- Carries one end of a swing handle on a cargo box that weighs 14 kg loaded; two handles, two brackets each.
- Datum: the box wall, straight under the handle's pivot; y up the wall.
- Handle: its arm is 14 mm wide and 14 mm deep with a round end, and turns on an M4 bolt 13 mm off the wall. The grip is 68 mm from the pivot.
- It must hang down along the wall, and stop level when someone lifts.
- Wall: 3 mm plastic with M4 threads at y = 25 and y = -32.
- The box's rim starts to slope outward 37 mm above the pivot.
- Load: 34 N a bracket in a steady lift, twice that in a snatch.
- 200 a year, outdoors.

Two lugs, a base and a stop in one piece would need a mould with side action, which 200 a year do not justify. I print it in PA12.

The lugs are 9 mm thick and 15 mm apart, so the 14 mm arm has 0.5 mm of play on each side. A 7 × 7 mm bridge joins them just above the arm's level position, and the arm comes to rest under it. In a steady lift the bridge takes 34 N × 68 mm over a lever of about 9.5 mm, or 240 N. Over its 15 mm span that is under 10 MPa.

The same lift tries to peel the bracket off the wall with 34 N × 81 mm = 2.8 N m. The base is 90 mm long and its screws are 57 mm apart, so they see only 48 N. It is 3 mm thick between the lugs, with 4.5 mm holes.

The part in CadQuery (millimetres):

```python
"""Handle bracket. Two lugs on a base, with a bridge that stops the handle level. Origin on the wall, under the pivot."""

import cadquery as cq

CLEAR = {3: 3.4, 4: 4.5, 5: 5.5}
HANDLE_OUT = 13
HANDLE_ARM = 14
LUG_T, LUG_GAP, LUG_BASE, LUG_SPAN, LUG_SCREWS = 9, 15, 3, (-56, 34), (25, -32)

low, high = LUG_SPAN
width, crest = LUG_GAP + 2 * LUG_T, 2 * HANDLE_OUT

side = (
    cq.Workplane("YZ")
    .polyline([(low, 0), (high, 0), (high, crest - 7), (HANDLE_ARM, crest), (low + 14, crest), (low, 10)])
    .close()
    .extrude(width / 2, both=True)
    .edges("|X and (not <Z)")
    .fillet(5)
)
gap = (
    cq.Workplane("YZ")
    .polyline([(low, LUG_BASE), (high, LUG_BASE), (high, crest), (HANDLE_ARM, crest), (HANDLE_ARM, crest - 7), (HANDLE_ARM / 2, crest - 7), (HANDLE_ARM / 2, crest), (low, crest)])
    .close()
    .extrude(LUG_GAP / 2, both=True)
)

result = (
    side.cut(gap)
    .copyWorkplane(cq.Workplane("YZ", origin=(width / 2, 0, 0)))
    .pushPoints([(0, HANDLE_OUT)])
    .hole(CLEAR[4])
    .copyWorkplane(cq.Workplane("XY", origin=(0, 0, LUG_BASE)))
    .pushPoints([(0, y) for y in LUG_SCREWS])
    .hole(CLEAR[4], LUG_BASE)
)
```
